- Closes one end of a small music drum and carries that end on a fixed steel cone.
- Datum: the drum tube's end face, x = 0, with x pointing outward.
- Tube: brass, 13 mm outside and 11.8 mm inside, with a butt seam. The cap must hold in it without glue.
- Cone: 2.9 mm across at x 1.6, narrowing inward to 1.8 mm at x 0.1; its side leans 20° to the axis. It is screwed in or out to set the play.
- The post that holds the cone stands at x 2.1. The base plate is 9.9 mm below the axis.
- Load: two plucked notes, about 0.9 N; one turn in 16 s.
- Oiled, indoors; 100,000 a year.

Acetal runs well on steel at this light load and moulds in a straight pull, so one moulding makes both plug and bearing.

The plug is 11.88 mm across, 0.08 mm over the tube's bore, and 3 mm long, with a tapered lead-in. It is hollow with a 1.2 mm wall, which gives a little when pressed in. A flange 15.6 mm across and 1.3 mm thick stops against the tube's end and leaves 0.8 mm to the post.

The bearing is a conical hole through the flange, at the same 20° as the steel cone. One adjustment then sets both plays: at 0.06 mm of end play the side play is 0.06 × tan 20° = 0.02 mm. A plain round hole would need that fit moulded in.

The mould parts at the flange's inner face, and the outer edge is rounded by 0.4 mm.

The part in CadQuery (millimetres):

```python
"""Plain cap. Its axis is z, pointing outward like the brief's x; the tube's end face is at z = 44."""

from math import radians, tan
import cadquery as cq

CAST_FILLET = 0.4
SHELL_D = 13
SHELL_T = 0.6
SHELL_X = (27, 44)
CAP_D = 15.6
CAP_T = 1.3
PLUG_D, PLUG_L, PLUG_WALL = SHELL_D - 2 * SHELL_T + 0.08, 3, 1.2  # the steel cone also keeps the cap from working out of the tube
CONE_D = 2.9
CONE_ANGLE = 20
CONE_OUT = 0.3
DRUM_PLAY = 0.03


def turned(*points):
    """A solid of revolution about z through (radius, z) points."""
    return cq.Workplane("XZ").polyline(points).close().revolve(360, (0, 0, 0), (0, 1, 0))


def frustum(d, start, end, draft):
    """A boss or a core pin along z, d across at its start and thinner toward its end."""
    return turned((0, start), (d / 2, start), (d / 2 - abs(end - start) * tan(radians(draft)), end), (0, end))


def plug(start, way):
    """The end of a cap that is pressed into the shell, with its lead-in."""
    end = start + way * PLUG_L
    return turned((0, start), (PLUG_D / 2, start), (PLUG_D / 2, end - way * 0.5), (PLUG_D / 2 - 0.2, end), (0, end))


face, back = SHELL_X[1], SHELL_X[1] + CAP_T
core = frustum(PLUG_D - 2 * PLUG_WALL, face - PLUG_L, face, 2).edges(">Z").fillet(CAST_FILLET)
cap = (
    cq.Workplane("XY", origin=(0, 0, face))
    .circle(CAP_D / 2)
    .extrude(CAP_T)
    .edges(">Z")
    .fillet(0.4)
    .union(plug(face, -1))
    .cut(core)
    .cut(frustum(CONE_D, back + CONE_OUT - DRUM_PLAY, face - 0.1, CONE_ANGLE))
)

result = cap
```
